Five radar antennas, each 200 x 200 mm, stand in a row at 202 mm pitch and look down through this part, which carries them over fields at 4 km/h. With their carriage they weigh 200 N. It hangs under two glass-filled nylon rails, 15 mm wide, 1,034 long and 250 apart, whose undersides run 37 mm above the ground. Each rail is tapped M5 from below at its middle and 240 and 480 mm to either side. The row's centre line lies 13 mm behind the middle between the rails. The carriage can rise 25 mm, and stones 25 mm high must lift it rather than catch. Wheels on both sides leave 1,160 mm across. Expect rain, mud and hot sun; 2 a year.

The radar looks through the floor and soil rubs along it, so I take HDPE: low loss, slippery and unharmed by mud. A 12 mm sheet leaves 25 mm to the ground.

The router cuts 1,110 x 302 mm with a ramp all round the underside, 10 mm high at 30 degrees, so its top edge meets stones up to 35 mm. Five pockets, each 201 mm square and 5 mm deep, locate the antennas and leave a 7 mm floor. One long pocket would not keep the pitch: the five antennas fill 1,000 of its 1,009 mm and could slide 9 mm in all. The 1 mm ribs between the pockets leave each antenna 1 mm of play. An antenna weighs less than 40 N; if it pushes that hard sideways on a rib's top edge, the 136 mm of rib between the drains see 40 x 5 x 6 / (136 x 1²) = 9 MPa, and HDPE yields above 20. Eight 8 mm holes through the ribs drain the pockets on both sides.

HDPE grows far more than the rails: 480 mm x 0.00013 x 30 K = 1.9 mm at the end screws. Only the two middle holes fit closely, at 5.5 mm. The other eight are 10 mm wide under thick washers and give 2.5 mm each way. Seats 5.5 mm deep keep the washers and screw heads above the underside.

CAD program (CadQuery, mm):

```python
"""Tray. The cart drives toward -y; the middle between the rails lies at y = -281, and z = 0 is the underside."""

import math
import cadquery as cq

SIDES = (-1, 1)
CLEAR = {3: 3.4, 4: 4.5, 5: 5.5, 6: 6.6, 8: 8.5, 10: 11, 12: 13}
TRAY_L = 1110
TRAY_W = 302
TRAY_T = 12
TRAY_R = 20
TRAY_Y = -281
TRAY_POCKET = 5
RAMP_H, RAMP_ANGLE = 10, 30  # all round the underside
RAMP_L = RAMP_H / math.tan(math.radians(RAMP_ANGLE))
CRADLE_APART = 250
CRADLE_Y = [TRAY_Y + s * CRADLE_APART / 2 for s in SIDES]
CRADLE_X = (-480, -240, 0, 240, 480)
BOX = 200
BOX_R = 6
BOX_PITCH = 202
BOX_Y = -268
BOX_X = [k * BOX_PITCH for k in range(-2, 3)]
POST_Y = 72
TRAY_SCREWS, TRAY_SEAT = [(x, y) for y in CRADLE_Y for x in CRADLE_X], (20, 5.5)
TRAY_DRAINS = [(x + BOX_PITCH / 2, BOX_Y + s * POST_Y) for x in BOX_X[:-1] for s in SIDES]


def drill(places, d, depth):
    """A hole pattern, to be cut upward from the underside."""
    return cq.Workplane("XY").pushPoints(places).circle(d / 2).extrude(depth)


def rounded_plate(length, width, radius, places):
    return cq.Sketch().push(places).rect(length, width).reset().vertices().fillet(radius)


def tray_outline(inset=0):
    return rounded_plate(TRAY_L - 2 * inset, TRAY_W - 2 * inset, TRAY_R - inset, [(0, TRAY_Y)])


ramp = cq.Workplane("XY").placeSketch(tray_outline(RAMP_L)).extrude(RAMP_H, taper=RAMP_ANGLE - 90)
rim = cq.Workplane("XY").workplane(offset=RAMP_H).placeSketch(tray_outline()).extrude(TRAY_T - RAMP_H)

# the ribs left between the pockets keep the antennas' pitch
pockets = (
    cq.Workplane("XY")
    .workplane(offset=TRAY_T)
    .placeSketch(rounded_plate(BOX + 1, BOX + 1, BOX_R + 0.5, [(x, BOX_Y) for x in BOX_X]))
    .extrude(-TRAY_POCKET)
)

tray = (
    ramp.union(rim)
    .cut(pockets)
    .cut(drill([(x, y) for x, y in TRAY_SCREWS if x], 10, TRAY_T))  # wide, to let the tray grow along its rails in the sun
    .cut(drill([(x, y) for x, y in TRAY_SCREWS if not x], CLEAR[5], TRAY_T))
    .cut(drill(TRAY_SCREWS, *TRAY_SEAT))
    .cut(drill(TRAY_DRAINS, 8, TRAY_T))  # drains
)

result = tray
```
